A servo motor needs a plate that carries its type and ratings for the life of the machine, within reach of coolant and on a surface that gets to about 90 °C. It lies on a flat painted aluminium strip 55.5 mm wide between two grooves. Two grooved pins, 2 mm thick with 3.5 mm heads, hold it at 71 mm centres along the middle of that strip. The text needs a clear field of 60 x 35 mm between the pin heads. Nothing loads it. The yearly number is 2,000.

Text that must outlast coolant and heat goes on anodised aluminium, here 5052-H32, laser cut from 0.5 mm sheet. The same metal as the surface below means both grow alike when hot.

The plate is 77 x 40 mm. Its height leaves 7.7 mm to the groove on either side, and the pin heads leave 67.5 mm of width clear for text. The two holes are 2.3 mm, which gives the 2 mm pins 0.15 mm all round for errors in the drilled spacing, while the 3.5 mm heads still cover them. Each hole has 1.85 mm of metal to the end of the plate. The corners are rounded to 1 mm so that they don't catch a cleaning rag.

The part in CadQuery (millimetres):

```python
"""Rating plate."""

import cadquery as cq

PLATE_L = 77
PLATE_H = 40
PLATE_T = 0.5
PLATE_R = 1
RIVET_SPAN = 71
RIVET_HOLE = 2.3

RIVET_HOLES = [(RIVET_SPAN / 2, 0), (-RIVET_SPAN / 2, 0)]

plate = (
    cq.Workplane("XY")
    .box(PLATE_L, PLATE_H, PLATE_T, centered=(True, True, False))
    .edges("|Z")
    .fillet(PLATE_R)
    .faces(">Z")
    .workplane(origin=(0, 0, PLATE_T))
    .pushPoints(RIVET_HOLES)
    .hole(RIVET_HOLE)
)

result = plate
```
